- The long member of a robot's forearm, between elbow and wrist.
- Both neighbours have a spigot Ø79.9 × 20 mm long, to be bonded. Their shoulders stand 402.9 mm apart.
- A Ø4 pin clocks each bonded joint, 11 mm from the shoulder; both pins lie on one line along the arm.
- Rubber bands of Ø85.4 adjoin both ends, and the outside should run flush with them.
- Four leads of up to 3 mm pass inside.
- Bending: 157 N·m at the elbow end. Torsion: 40 N·m. With 175 N at the wrist end it should bend less than 0.2 mm.
- Coolant mist, knocks and a strap round the outside.
- 1,000 needed each year.

Stiffness decides the section. A Ø85 tube with a 3 mm wall has a second moment of 650,000 mm⁴, so 175 N at its end bends it 175 × 403³ / (3 × 69,000 × 650,000) = 0.085 mm. Strength is no issue: at the ends, where boring leaves 2.5 mm of wall, 157 N·m gives 12 MPa.

The tube is a 6061-T6 extrusion, cut to 402.9 mm. An extruded bore isn't true enough for a thin glue line, so both ends are bored to Ø80 for 21 mm. That leaves 0.05 mm of adhesive all round and 1 mm of room past the spigot. The bond sees about 157,000 / (π × 40² × 20) = 1.6 MPa.

A hole of Ø4.02 at each end lets the pin slide through the wall and hold tight in the spigot. Paint protects the outside.

The part in build123d (millimetres):

```python
"""Forearm tube."""

import math
from typing import NamedTuple
from build123d import *

FOREARM = 557.9
PITCH = {2: 0.4, 2.5: 0.45, 3: 0.5, 4: 0.7, 5: 0.8, 6: 1, 8: 1.25, 10: 1.5}
LIP_DROP = 7  # the housing's lip ends so far under the cover's top
BULKHEAD = 8.5
BEARING_WIDTH = 7
SPACER = (10, 8)  # under and over the encoder plate
ENCODER_PLATE = 3
TUBE_BEARING = 4  # wide
PLATE_LIP = 0.6  # that bearing stops on it
BEARING_CLAMP = (2, 0.1, 2.5, 2.8)  # on the motor's front bearing: thick, how far the bearing stands proud, its screws from the bore, its rim from the screws
RATCHET = 2
CLUTCH_SPRING = (3, 1.8)  # free and fitted
RING_HUB = 1.5  # the motor encoder ring, between the spring and the retaining ring


class Brake(NamedTuple):
    """A pin brake's solenoid."""
    across: float
    pin: float
    ears: float  # their screws from its axis
    ear: tuple  # wide, thick
    screw: float
    watts: float


BRAKE = Brake(across=11, pin=4, ears=8.5, ear=(8, 2), screw=2.5, watts=2)


class Module:
    """The sizes of one joint module, and the levels that follow from them."""

    def __init__(self, name, **sizes):
        self.name = name
        vars(self).update(sizes)
        self.seat = self.out + self.ring + self.hub  # the rigid ring stands here
        self.race = self.seat + self.spline  # the output bearing
        self.hat = self.race + self.roller  # the flexspline's brim
        self.case = self.hat + self.brim  # the motor case
        self.wave = (self.seat + 2, self.seat + 2 + self.generator)
        self.bearing = self.case + 1.5
        self.clamp = self.bearing + BEARING_WIDTH
        self.stator = self.clamp + BEARING_CLAMP[0] + 1
        self.rim = self.stator + self.motor + 1.5  # the motor case meets the bulkhead
        self.wheel = self.rim + BULKHEAD + 0.5
        self.ring_seat = self.wheel + RATCHET + CLUTCH_SPRING[1]  # the motor encoder ring
        self.clip = self.ring_seat + RING_HUB
        self.plate = self.rim + BULKHEAD + SPACER[0]
        self.shoulder = self.plate + PLATE_LIP + TUBE_BEARING + 0.2  # on the cable tube, clear of its bearing
        self.tube_end = self.plate + ENCODER_PLATE + 6
        self.board = self.plate + ENCODER_PLATE + SPACER[1]
        self.lip = self.top - LIP_DROP
        self.groove = self.lip - 3
        self.case_circle = (self.stator_r + self.case_r) / 2
        self.spacer_circle = self.case_r - 4
        self.cover_circle = self.top_r - 6
        self.pin_circle = self.wheel_r - 1.5
        self.clamp_circle = self.bearings[0][1] + BEARING_CLAMP[2]
        self.brim_r = (self.race_r[1], self.gear_r - 1.2)

    def skin(self, z):
        """The barrel's radius."""
        return self.r - (self.r - self.top_r) * max(z - self.taper, 0) / (self.top - self.taper)


SMALL = Module(
    "Small", r=44, top_r=42, taper=-2, top=61, crown=5, front=-47, neck=(41.4, 1.5), wall=3.4, cover_wall=1.6, seal_root=39.25,
    port=47, port_r=42.5, port_depth=11, blend=(5, 24), trim_low=(-1, 30, 46), trim_high=(15, 35.5, 48.8), cover_angles=(45, 165, 285),
    out=-59, ring=4.5, ring_r=43, hub=2, pilot=32, spigot=2.5, seam=(3, 10, 8, 36.5), seam_start=22.5, dowel=(3, 8, 0), socket=10.5, arm_screw=14,
    gear_r=40, spline_r=31.5, flex_r=22, race_r=(23.5, 31.5), spline=6.5, roller=17, brim=2.5, generator=6, ratio=101, play=0.03, gear_seals=(29.5, 32.5),
    ring_screws=(3, 25, 8, 27), case_screws=(3, 14, 8, 36.5), wave_screws=(2, 10, 4, 14), rim_screws=(3, 14), rim_dowels=(3, 8, 28.75), case_flange=4.5,
    tube=(6.5, 7.5), shaft=(8.2, 10, 12, 12.5, 14), bearings=(("6805", 18.5), ("6804", 16), ("6702", 10.5)), seal=(17.5, 4), clip_r=(9.5, 11.2),
    stator_r=25, gap_r=15.5, motor=20, case_r=32.5, wheel_r=23.5, tooth=(8, 2.5, 4), brake=BRAKE, brake_screw=25, pins=3, encoder_r=14.5,
    core=2.2, motor_lead=1.4, lead_hole=6, plug_hole=(15, 26), plug=15.5, motor_socket=-25, bridge=-18.3,
    arm_ring=(7, 42.5), arm_gap=10, arm_band=(41.2, 42.6, 42.6), sleeve=(40, 20), pin_angle=90,
    rated=38, peak=54, gear="size 17, 100:1", winding="50 x 14, 48 V, 0.54 N m at 3.8 A rms, 3050 rpm", amps=5.5, clutch=150, tube_seal=3,
    grams=dict(spline=65, flex=45, generator=45, inner=140, outer=210, stator=110, rotor=30))
FORE_TUBE = (42.5, 3)  # radius, and the wall
ELBOW_RISE = 74
ARM_PIN = (4, 10, 11)  # clocks and locks each bonded joint, flush and painted on the arm's far side: diameter, long, from the joint's edge
Z = (0, 0, 1)


def broken(points):
    """The corners of an outline. A third number is a chamfer."""
    out = []
    for k, (u, v, *size) in enumerate(points):
        for other in (points[k - 1], points[(k + 1) % len(points)]) if size else ():
            share = size[0] / math.hypot(other[0] - u, other[1] - v)
            out.append((u + (other[0] - u) * share, v + (other[1] - v) * share))
        out += [] if size else [(u, v)]
    return out


def outline(points, plane=Plane.XY):
    corners = broken(points)
    turn = sum(a[0] * b[1] - a[1] * b[0] for a, b in zip(corners, corners[1:] + corners[:1]))
    with BuildSketch(plane) as sketch:
        Polygon(*(corners if turn > 0 else corners[::-1]), align=None)
    return sketch.sketch


def section(points):
    """Half the section of a round piece, as (radius, z)."""
    return outline(points, Plane.XZ)


def polar(r, angle):
    return (r * math.cos(math.radians(angle)), r * math.sin(math.radians(angle)))


class Holes(NamedTuple):
    """Like holes in one face. kind: through, blind, flat, sink, tap, tap through, ream, ream flat, ream through."""
    face: Plane
    points: list
    d: float
    depth: float
    kind: str = "through"
    pitch: float = 0

    @property
    def lead(self):
        return self.pitch or PITCH[self.d]

    @property
    def drill(self):
        if "tap" in self.kind:
            return round(self.d - self.lead + 0.001, 2 if self.d <= 3 else 1)
        return round(self.d - 0.2, 1) if "ream" in self.kind else self.d

    @property
    def drilled(self):
        return self.depth + (2 * self.lead if self.kind == "tap" else 0.8 if self.kind == "ream" else 0)


def bores(table):
    """The room that a table of holes takes."""
    rooms = []
    for h in table:
        r, core = h.d / 2, h.drill / 2
        points = [(0, 0), (r, 0)] + ([] if h.kind == "sink" else [(r, -h.depth)])
        if h.kind in ("tap", "ream"):
            points += [(core, -h.depth), (core, -h.drilled)]
        points += [(0, -r if h.kind == "sink" else -h.drilled - (core * math.tan(math.radians(20)) if h.kind in ("tap", "ream", "blind") else 0))]
        with BuildPart() as room:
            revolve(section(points), Axis.Z)
        rooms += [h.face.location * Pos(*p) * room.part for p in h.points]
    return rooms


def pin_face(r, angle, z):
    return Plane((*polar(r, angle), z), Z, (*polar(1, angle), 0))


def pin_hole(r, wall, angle, z, outer=False):
    """For an arm pin, which is tight in the inner piece."""
    return Holes(pin_face(r, angle, z), [(0, 0)], ARM_PIN[0] + 0.02 * outer, wall, "ream through")


def butt(s, port=None):
    """How far from a joint's axis the arm begins."""
    return (port or s.port) + s.arm_ring[0] + s.arm_gap


FORE_TUBE_LENGTH = FOREARM - butt(SMALL, ELBOW_RISE) - butt(SMALL)


class ArmTube(NamedTuple):
    """A tube whose ends are bored for the bonded spigots and reamed for their pins."""
    r: float
    wall: float
    long: float
    seat: float
    deep: float
    angle: float

    @property
    def profile(self):
        r, wall, long, seat, deep, _ = self
        return [(seat, 0, 0.3), (r, 0), (r, long), (seat, long, 0.3), (seat, long - deep), (r - wall, long - deep - 1), (r - wall, deep + 1), (seat, deep)]

    @property
    def holes(self):
        return [pin_hole(self.r, self.wall, self.angle, z, True) for z in (ARM_PIN[2], self.long - ARM_PIN[2])]


FOREARM_TUBE = ArmTube(*FORE_TUBE, FORE_TUBE_LENGTH, SMALL.sleeve[0], SMALL.sleeve[1] + 1, SMALL.pin_angle)
sizes = FOREARM_TUBE

with BuildPart() as tube:
    revolve(section(sizes.profile), Axis.Z)
    add(bores(sizes.holes), mode=Mode.SUBTRACT)

result = tube.part
```
